This part joins a robot's rotating table to its shoulder bracket. All positions are x, y in mm from the turning axis.

Below is the table: 114 mm across, 62 mm bore, six M5 threads on a 104 mm circle from 0°, and two 5 mm dowels at (0, ±52), 4 mm proud, whose spacing varies by ±0.04 mm. Above, the bracket's flat foot covers x −56 to −5 and y −74.5 to 18.5. Its M5 screws stand at (−48.5, −67), (−48.5, 11), (−11, −52) and (−11, 11), its 4 mm dowels at (−29, −64) and (−29, 8).

Five cables rise through a bush with a 32 mm body and a 37 mm flange. An M5 stop screw hangs at (70, 0), and a 3 mm setting pin passes at (33.5, 58). A cable tie needs a 4 mm hole at (66, −14). The shoulder applies 80 N·m of tipping at peak, the drive 24 N·m of turning. Yearly need: 200.

Two of the table screws, at (−52, 0) and (−26, −45), lie under the bracket's foot, so their heads must sink below the top, and I sink all six alike. A 5.5 mm counterbore takes the 5 mm heads. In a 10 mm plate that leaves 4.5 mm under them, and the bracket's M5 threads get two diameters of depth. I mill it from 6061 plate.

The cable hole has to fall inside the table's 62 mm bore and beside the foot. Centred at x = 14, its edge reaches x = 30, inside the bore's 31, and the bush's flange clears the foot by 0.5 mm.

Two round dowel holes could jam with the varying spacing. The dowel at (0, 52) gets a round hole and the other a slot of 6 × 5.03 mm along the line between them. The screws carry the torque: 6 × 5 kN × 0.15 × 0.052 m = 234 N·m against 24.

The outline is 135 × 150 mm, enough for the foot and the stop screw, with its corners cut off.

The model, in OpenSCAD:

```openscad
// Turntable plate. z counts from the underside of the robot's base, so the plate lies at 91 to 101.

$fn = 96;
EPS = 0.01;

SHOULDER_AHEAD = 28;  // the shoulder's axis lies this far toward -y from the turning axis; the bracket's holes and dowels count from it
CLEARANCE = 5.5;  // M5
HEAD_SEAT = 9.5;  // M5
LEAD = 0.5;  // lead-ins and edge chamfers
SHORT_LEAD = 0.3;  // at the dowel slot's mouth
SLIP = 0.03;  // added to the dowel slot's width
DOWEL_FLOAT = 1;  // of two dowels the first locates, and the second stands in a slot this much longer, along the line between them

function polar(r, angle) = [r * cos(angle), r * sin(angle)];
function circle_of(d, count, first = 0) = [for (i = [0 : count - 1]) polar(d / 2, first + 360 * i / count)];

TABLE_TOP = 91;
TABLE_HOLES = circle_of(104, 6);
TABLE_DOWELS = circle_of(104, 2, 90);
PLATE_TOP = 101;
PLATE_OUTLINE = [[-60, -70], [-55, -75], [34, -75], [75, -34], [75, 34], [34, 75], [-25, 75], [-60, 40]];
PLATE_HOLE = [14, 0];  // the cables' way, beside the bracket's foot
PLATE_BORE = 32;
PLATE_SEAT = 95.5;
DOG_AT = [70, 0];  // the hanging stop screw, which meets a fixed one on the base at 173 degrees either way
PLATE_TIE_HOLE = [66, -14];
BASE_ORIGIN = polar(67, 60);  // a 3 mm pin through the plate into the base's rim sets the turning axis to zero
BRACKET_HOLES = [[-48.5, -39], [-48.5, 39], [-11, -24], [-11, 39]];  // the third stands clear of the spot where the arm's stopper lands on the foot
BRACKET_DOWELS = [[-29, -36], [-29, 36]];

module drill(points, d, start, end) {
    for (p = points)
        translate([p[0], p[1], min(start, end)])
            cylinder(d = d, h = abs(end - start));
}

module drill_through(points, d) {
    drill(points, d, PLATE_TOP + EPS, TABLE_TOP - EPS);
}

// A blind dowel hole, H7; its pilot is drilled a little further.
module ream(points, d, start, end) {
    way = end > start ? 1 : -1;
    drill(points, d, start - way * EPS, end);
    drill(points, d - 0.2, start - way * EPS, end + way);
}

module counterbore(points) {
    drill(points, HEAD_SEAT, PLATE_TOP + EPS, PLATE_SEAT);
    drill_through(points, CLEARANCE);
}

// A bore with a lead-in at its mouth.
module seat(point, d) {
    drill_through([point], d);
    translate([point[0], point[1], PLATE_TOP - LEAD])
        cylinder(r1 = d / 2, r2 = d / 2 + LEAD + EPS, h = LEAD + EPS);
}

// A reamed hole for the first dowel, and a slot with a lead-in for the second.
module dowel_seats(pair, d, face, depth) {
    first = pair[0];
    second = pair[1];
    angle = atan2(second[1] - first[1], second[0] - first[0]);
    width = d + SLIP;
    reach = (d + DOWEL_FLOAT - width) / 2;

    ream([first], d, face, face + depth);
    translate([second[0], second[1], face]) rotate(angle) {
        hull()
            for (x = [-reach, reach])
                translate([x, 0, -EPS])
                    cylinder(d = width, h = depth + EPS);
        hull()
            for (x = [-reach, reach])
                translate([x, 0, -EPS])
                    cylinder(r1 = width / 2 + SHORT_LEAD + EPS, r2 = width / 2, h = SHORT_LEAD + EPS);
    }
}

// The plate's body, with its top and bottom edges chamfered.
module blank() {
    hull() {
        translate([0, 0, TABLE_TOP])
            linear_extrude(PLATE_TOP - TABLE_TOP)
                offset(delta = -LEAD) polygon(PLATE_OUTLINE);
        translate([0, 0, TABLE_TOP + LEAD])
            linear_extrude(PLATE_TOP - TABLE_TOP - 2 * LEAD)
                polygon(PLATE_OUTLINE);
    }
}

function on_plate(points) = [for (p = points) [p[0], p[1] - SHOULDER_AHEAD]];

module plate() {
    difference() {
        blank();
        seat(PLATE_HOLE, PLATE_BORE);
        counterbore(TABLE_HOLES);
        drill_through(concat(on_plate(BRACKET_HOLES), [DOG_AT]), 5);
        ream(on_plate(BRACKET_DOWELS), 4, PLATE_TOP, PLATE_TOP - 5);
        drill_through([PLATE_TIE_HOLE], 4);
        drill_through([BASE_ORIGIN], 3);
        dowel_seats(TABLE_DOWELS, 5, TABLE_TOP, 5);
    }
}

plate();
```
